This block holds the return wheel of a toothed-belt drive and sets the belt's tension. Datum: the nominal wheel axis at the mounting face, with x along the belt away from the driven pulley and z off the face.

- The mounting face has two M6 threads, at x -28 and x 8, both at y 50.
- The wheel turns on a steel stud whose 10.04 mm seat is 12.5 mm long from the shoulder down, with a 1 mm tapered lead-in below it. The stud's 15 mm shoulder must sit 14 mm above the mounting face.
- The belt's two runs pull together with up to 250 N toward -x, 46.5 mm above the face.
- The axis must shift at least 3 mm either way along x, under tension, with a hand tool, and then stay put.
- Clean indoor air, no lubrication.
- 600 a year, three per machine.

The stud's shoulder fixes the thickness at 14 mm. Between its lead-in and the 0.4 mm chamfer at the hole's mouth, the stud bears on 12.1 mm of the hole. The belt pulls 39 mm above the middle of that length, a moment of 9.7 N m. Over 10 mm of diameter and 12.1 mm of length that peaks at about 42 MPa, which 6061-T6 plate carries easily. The hole is reamed to 10, so the 10.04 mm stud is a press fit.

Two slots, 6.6 mm wide, let the block slide 4 mm each way on its M6 screws, which takes up 8 mm of belt length in either direction. An M5 thread enters from the far end and breaks into one slot. A set screw there pushes against the fixed M6 screw and drives the block away from the pulley, so the tension is set by turning one screw before the two are tightened.

The outline, slots and stud hole are milled from one side, and only the M5 thread needs a second set-up. One corner is cut off at a slant.

The part in CadQuery (millimetres):

```python
"""Idler block. Its jack screw bears on one of the bolts and draws the belt tight."""

import cadquery as cq

CLEARANCE = {3: 3.4, 4: 4.5, 5: 5.5, 6: 6.6, 8: 9}

IDLER_BOLTS = [(-28, 50), (8, 50)]
IDLER_BLOCK_T = 14
IDLER_SLOT = 8
IDLER_BLOCK_END = 28

piece = (
    cq.Workplane("XY")
    .polyline([(IDLER_BLOCK_END, -12), (IDLER_BLOCK_END, 62), (-42, 62), (-42, 36), (-12, -12)])
    .close()
    .extrude(IDLER_BLOCK_T)
    .edges("|Z")
    .fillet(4)
)

# bolt slots and the reamed stud hole
piece = (
    piece.faces(">Z")
    .workplane(origin=(0, 0, IDLER_BLOCK_T))
    .pushPoints(IDLER_BOLTS)
    .slot2D(IDLER_SLOT + CLEARANCE[6], CLEARANCE[6])
    .cutThruAll()
    .pushPoints([(0, 0)])
    .cskHole(10, 10.8, 90)
)

# tapped jack screw hole, open into the slot
piece = piece.copyWorkplane(
    cq.Workplane("YZ", origin=(IDLER_BLOCK_END, IDLER_BOLTS[1][1], IDLER_BLOCK_T / 2))
).hole(5, 15)

result = piece
```
